Tyre for a 95 g two-wheeled cat toy, two per toy, 200,000 a year. It gives the grip, softens falls and must survive claws and saliva.

The rim is 38.2 mm across. It reaches 5 mm inward and 5.1 mm outward from the tyre's middle plane. A groove in its middle is 37.2 mm across at the floor, 7.4 mm wide there and 7.6 mm at the top. The body's flank stands 6.3 mm inward of the middle plane, and must not be touched. The belly is a circle of 22.7 mm radius about the axle; keep it at least 2.5 mm off the floor, with the toy under 60 mm high. The motor can put 21 mN m into the wheel, and the tyre must not creep on its rim. It goes on without glue.

Grip without glue calls for something elastic, so I mould the tyre in soft TPE and stretch it into the groove. Its tongue is 36.6 mm across inside, 0.6 mm less than the groove's floor. That is a stretch of 1.6% at the bore and about 1.2% on average. With a modulus near 4 MPa and a section of some 64 mm2, the ring pulls with about 3 N and presses on the rim with 2π x 3 = 19 N. At a friction of 0.4 it holds 19 x 0.4 x 18.6 = 140 mN m, far above 21.

Outside it is moulded 51 mm across and comes to 51.4 mm on the rim, which lifts the belly by 3 mm. The width is 11.1 mm, so the inner flank stays 0.8 mm from the body. The tread is round and plain, with nothing to hold hair, and its flanks run down to the rim's edges. The shoulders, on both sides of the tongue, are moulded 37.6 mm across, and the stretch brings them out to lie on the rim. Moulded at the rim's own 38.2 mm, they would be lifted 0.3 mm off it and leave a gap for hair and claws. The mould parts in the middle of the tread, where a ridge 0.4 mm wide and 0.1 mm high runs round.

CAD program (build123d, mm):

```python
"""Tyre."""

import functools
import math
from build123d import *

WHEEL_R = 25.5
TYRE_W, TYRE_CROWN = 11.2, 5.4
SEAM_W, SEAM_H = 0.4, 0.1  # the fine ridge round the middle of the tread
DISC_R = 19.1
RIM_OUT = 5.1
GROOVE_R = 18.6
GROOVE_W = 7.4
TYRE_STRETCH = 0.3


def tyre_seat(r):
    """(radius, z) of the rim's groove, with its floor at r."""
    return [(DISC_R, -GROOVE_W / 2 - 0.1), (r, -GROOVE_W / 2), (r, GROOVE_W / 2), (DISC_R, GROOVE_W / 2 + 0.1)]


@functools.cache
def make_tyre():
    """Drawn as moulded, with the stretch as overlap on the rim: tongue and shoulders come out by it together."""
    middle, crown, shoulder = WHEEL_R - TYRE_CROWN, TYRE_CROWN - SEAM_H, DISC_R - TYRE_STRETCH
    seat = [(r - TYRE_STRETCH, z) for r, z in tyre_seat(GROOVE_R)]
    tread = [(middle + crown * math.cos(math.radians(angle)), TYRE_W / 2 * math.sin(math.radians(angle))) for angle in (20, 40, 60, 80)]
    with BuildPart() as tyre:
        with BuildSketch(Plane.XZ):
            with BuildLine():
                Polyline((WHEEL_R, 0), (WHEEL_R, SEAM_W / 4), (middle + crown, SEAM_W / 2))
                Spline((middle + crown, SEAM_W / 2), *tread, (middle - 0.2, TYRE_W / 2 - 0.1), (shoulder, RIM_OUT), tangents=((-0.04, 1), (-1, -1.2)))
                Polyline((shoulder, RIM_OUT), *seat[:1:-1], (GROOVE_R - TYRE_STRETCH, 0))
                mirror(about=Plane.XZ)
            make_face()
        revolve()
    return tyre.part


result = make_tyre()
```
